One piece joins a lifting ram to the beam it travels along. y is from the ram's axis, z from the floor; the front faces the beam.

- Front: four guide blocks at y = -125 and 225, z = 2,705 and 2,935. Back: four at y = -68 and 8, z = 2,627 and 3,140. All have M8 threads, 40 x 40, 10 deep.
- Gearboxes, pilot 90, M10: back (205, 2,850), 92 square; front (120, 3,150), 120 square.
- M12 switches: (120, 2,753), (-30, 3,020).
- M8: (240, 3,130), (240, 3,200), (68, 2,610), (112, 2,610), (141, 2,850), (120, 3,214).
- M10: (141, 3,020); stop block, 26 x 50 about (-135, 2,820).
- A grease line passes at (141, 2,970).
- Load: 8.5 kN, 129 mm behind the back.
- Our mill reaches 640 mm. Four a year.

Two sets of rails at right angles meet in this plate, so its faces must be flat and parallel. It is laser-cut from 25 mm S355 and ground on both sides to 24.5. At 435 x 635 mm it just fits the mill, which bores the gearbox pilots and the counterbores in one piece.

Each set of blocks is screwed on from the opposite face. The heads sink into counterbores 15 mm wide and 9 deep, so they don't foul what sits there. That leaves 15.5 mm under the head, and an M8 x 25 screw gets 9.5 mm of the block's 10 mm thread.

The hanging load tips the plate: 8.5 kN at about 0.175 m from the front blocks, over their 230 mm spacing, gives 6.5 kN on each pair. Gearboxes, stop and brackets use threads in the plate itself. The switches pass through 12.5 mm holes, and the grease line through one of 16.

The part in CadQuery (millimetres):

```python
"""Mast plate, about its middle plane. The program's x and y are the brief's y and z; its +z faces the ram, so the front is at -z."""

import cadquery as cq


def row(count, pitch, centre=0):
    return [centre + (k - (count - 1) / 2) * pitch for k in range(count)]


def grid(across, up, centre=(0, 0)):
    return [(u, v) for u in row(2, across, centre[0]) for v in row(2, up, centre[1])]


def span(u0, u1, v0, v1):
    return [(u0, v0), (u1, v0), (u1, v1), (u0, v1)]


CLEAR_8 = 9  # clearance hole
GUIDE_30_HOLES = 40
BORE_SINK = 9  # counterbore in a rack or plate
SINK_D = 15
OILER_OUT = 64  # from the pinion's axis
SWITCH_SEAT = 12.5
Z_GEAR_BOLTS = 120
Y_GEAR_BOLTS = 92
PILOT_D = 90  # gearbox output
GREASE_WAY = 16
TOW_ARM_SCREWS = [(68, 2610), (112, 2610)]
CHAIN_POST_SCREWS = [(240, 3130), (240, 3200)]
CARRIAGE_T = 24.5  # ground from 25
CARRIAGE_Y = (-160, 275)
CARRIAGE_Z = (2592, 3227)
Y_RAIL_Z = (2705, 2935)
Y_BLOCK_Y = (-125, 225)
Y_PINION = (205, 2850)
Z_RAIL_Y = (-68, 8)
Z_BLOCK_Z = (2627, 3140)
Z_PINION = (120, 3150)
Y_OILER = (Y_PINION[0] - OILER_OUT, Y_PINION[1])
Z_OILER = (Z_PINION[0], Z_PINION[1] + OILER_OUT)
MAST_LUBRICATOR = (Y_OILER[0], 3020)
MAST_GREASE_AT = (Y_OILER[0], 2970)
Y_SWITCH = (120, 2753)
Z_SWITCH = (-30, 3020)
STOP_BLOCK_AT = (-135, 2820)
STOP_SCREWS = (26, 50)

Y_BLOCK_SCREWS = [p for y in Y_BLOCK_Y for z in Y_RAIL_Z for p in grid(GUIDE_30_HOLES, GUIDE_30_HOLES, (y, z))]
Z_BLOCK_SCREWS = [p for y in Z_RAIL_Y for z in Z_BLOCK_Z for p in grid(GUIDE_30_HOLES, GUIDE_30_HOLES, (y, z))]
STOP_BLOCK_SCREWS = grid(*STOP_SCREWS, STOP_BLOCK_AT)
CARRIAGE_THREADS = {
    8: CHAIN_POST_SCREWS + TOW_ARM_SCREWS + [Y_OILER, Z_OILER],
    10: [MAST_LUBRICATOR] + STOP_BLOCK_SCREWS + grid(Y_GEAR_BOLTS, Y_GEAR_BOLTS, Y_PINION) + grid(Z_GEAR_BOLTS, Z_GEAR_BOLTS, Z_PINION),
}

back = cq.Workplane("XY", origin=(0, 0, CARRIAGE_T / 2))
front = cq.Workplane(cq.Plane(origin=(0, 0, -CARRIAGE_T / 2), xDir=(1, 0, 0), normal=(0, 0, -1)))

part = back.polyline(span(*CARRIAGE_Y, *CARRIAGE_Z)).close().extrude(-CARRIAGE_T)

for d, spots in [
    (PILOT_D, [Y_PINION, Z_PINION]),
    (SWITCH_SEAT, [Y_SWITCH, Z_SWITCH]),
    (GREASE_WAY, [MAST_GREASE_AT]),
    *CARRIAGE_THREADS.items(),
]:
    part = part.copyWorkplane(back).pushPoints(spots).hole(d)

part = part.copyWorkplane(back).pushPoints(Y_BLOCK_SCREWS).cboreHole(CLEAR_8, SINK_D, BORE_SINK)

# seen from the front, the plane's y points down
part = part.copyWorkplane(front).pushPoints([(y, -z) for y, z in Z_BLOCK_SCREWS]).cboreHole(CLEAR_8, SINK_D, BORE_SINK)

result = part
```
